A valve on a vacuum pump's shaft must pass oil while the pump runs and shut it off as the pump stops. This sliding weight works it by centrifugal force.
- It moves radially in a 10 mm bore in an aluminium body. Radii are from the shaft's axis.
- The seat is at 6 mm radius, with a 2 mm hole. A 4 mm rubber ball, carried by the weight, closes it.
- Oil enters the bore beside the seat, through a 3 mm hole in the body's end face, centred at 7 mm radius.
- A 3 mm cross pin at 23 mm radius limits the travel and backs a spring of 4.5 mm outside diameter and 14 mm free length, rate about 0.12 N/mm.
- Vacuum holds the ball on its seat with 0.1 MPa × 3.1 mm² = 0.3 N.
- It must open well below the running speed of 1,400 rpm, and shut before the shaft stops.
- It works submerged in mineral oil.
- 3,000 are needed each year.

Mass in a small bore is what counts, so I turn the weight from brass. At 9.9 mm diameter and 13 mm length it has about 6.9 g, centred 13.2 mm from the axis. At 1,400 rpm (147 rad/s) it pulls 0.0069 × 147² × 0.0132 = 2.0 N. The oil that it displaces can take off up to 0.2 N, which leaves 1.8 N. Spring, vacuum and its own weight hold it with about 0.9 N, so it should open near 1,000 rpm. In aluminium only 0.4 N would be left, and it would never open.

The inner end has a 3.8 mm socket, 2.7 mm deep. It grips the 4 mm ball past its widest point and leaves 1.3 mm standing out, so rubber meets the seat before brass does.

The outer end has a 5 mm pocket, 8 mm deep, for the spring. That saves length: the spring works inside the weight, and the rim round it stops against the pin after 1.5 mm of travel. Diametral play of 0.1 mm in the bore keeps the weight from binding. The oil under it comes and goes through the 3 mm inlet, as the play alone would pass it far too slowly.

The part in CadQuery (millimetres):

```python
"""Oil valve weight.

z = 0 is its inner end, 7 mm from the shaft's axis when shut; +z points away from the shaft.
"""

import cadquery as cq

POCKET_D = 5
VALVE_BORE = 10
WEIGHT_D = VALVE_BORE - 0.1
WEIGHT_L = 13
WEIGHT_POCKET = 8
TIP_SOCKET = 3.8
TIP_SINK = 2.7


result = (
    cq.Workplane("XY")
    .circle(WEIGHT_D / 2)
    .extrude(WEIGHT_L)
    .cut(cq.Workplane("XY").circle(TIP_SOCKET / 2).extrude(TIP_SINK))
    .cut(
        cq.Workplane("XY")
        .workplane(offset=WEIGHT_L - WEIGHT_POCKET)
        .circle(POCKET_D / 2)
        .extrude(WEIGHT_POCKET)
    )
)
```
